- Sits on the tail of a rotating wrist spindle, between a lock nut and the spindle's bearings.
- Spindle tail: 35 mm. The nut presses on a face 47 mm across.
- Ahead of the ring, a hardened sleeve on the spindle, 40 mm outside and 22 mm long, butts against a shoulder. The nut must clamp this sleeve firmly.
- Around the sleeve, a fixed wall 12.8 mm thick stands between two needle thrust bearings, each 5 mm thick and 40 to 60 mm across. The front one runs against the same shoulder, the rear one against this ring.
- The spindle needs 0.2 mm of end float, with no shims.
- The load pulls the spindle outward with 2.5 kN, all through the rear bearing.
- Runs in oil; seawater may get in if a seal fails. 60 a year.

The ring does two jobs on two faces. Its hub, 39.9 mm across, clamps the sleeve; its flange backs the bearing. The step between them sets the float: the bearings, wall and float add up to 5 + 12.8 + 5 + 0.2 = 23 mm, and the sleeve is 22, so the finished hub stands about 1 mm proud of the flange. That step is the dimension to hold closely, but a fixed 1 mm would not assure the float. The sleeve may come 0.12 mm short, and each of the bearings' four washers 0.05 mm thick or thin, so the float could lie anywhere from 0.4 mm down to a jam of 0.12 mm. So I turn the step 1.5 mm high: the worst sleeve and washers need 1.32 mm, and the rest covers the tolerances of the wall and of the step itself. At assembly the hub is faced back until sleeve and step together measure 0.2 mm more than that wrist's own bearings and wall.

The flange is 60 mm across, so the whole bearing track is backed, although the nut reaches only to 47. It is 3 mm thick. With 2.5 kN acting about 1.5 mm outside the nut's face, it bends at only some 17 MPa.

The bearing brings its own hard washers, so the ring can stay soft. I turn it from 316 bar and part it off; should the sea get in, it will not rust as plain steel would. Seawater left standing in the tight joints at the nut, sleeve and spindle can still pit it, so a flooded wrist must be opened and rinsed soon.

CAD program (FreeCAD, mm):

```python
"""Backing ring. Backs the rear thrust bearing's whole track; its hub clamps the sleeve. Z runs from the nut's face toward the sleeve."""

import FreeCAD as App
import Part
from FreeCAD import Vector

WEB = (68, 81)
RACE_D = 40
RACE = 22
THRUST_BEARING = 5
THRUST_OD = 60
TAIL_D = 35
LOCK_NUT = 9
BACKING = 3
FACING = 0.5  # left on the hub's end, which is faced back at assembly to give the spindle its 0.2 of end float
TAIL_START = WEB[0] - THRUST_BEARING - BACKING - LOCK_NUT
SPINDLE = (WEB[1] + THRUST_BEARING, 138)

height = SPINDLE[0] - RACE - TAIL_START - LOCK_NUT + FACING

flange = Part.makeCylinder(THRUST_OD / 2, BACKING)
hub = Part.makeCylinder((RACE_D - 0.1) / 2, height)
bore = Part.makeCylinder((TAIL_D + 0.03) / 2, height + 2, Vector(0, 0, -1))
backing = flange.fuse(hub).cut(bore).removeSplitter()

result = backing
Part.show(result)
```
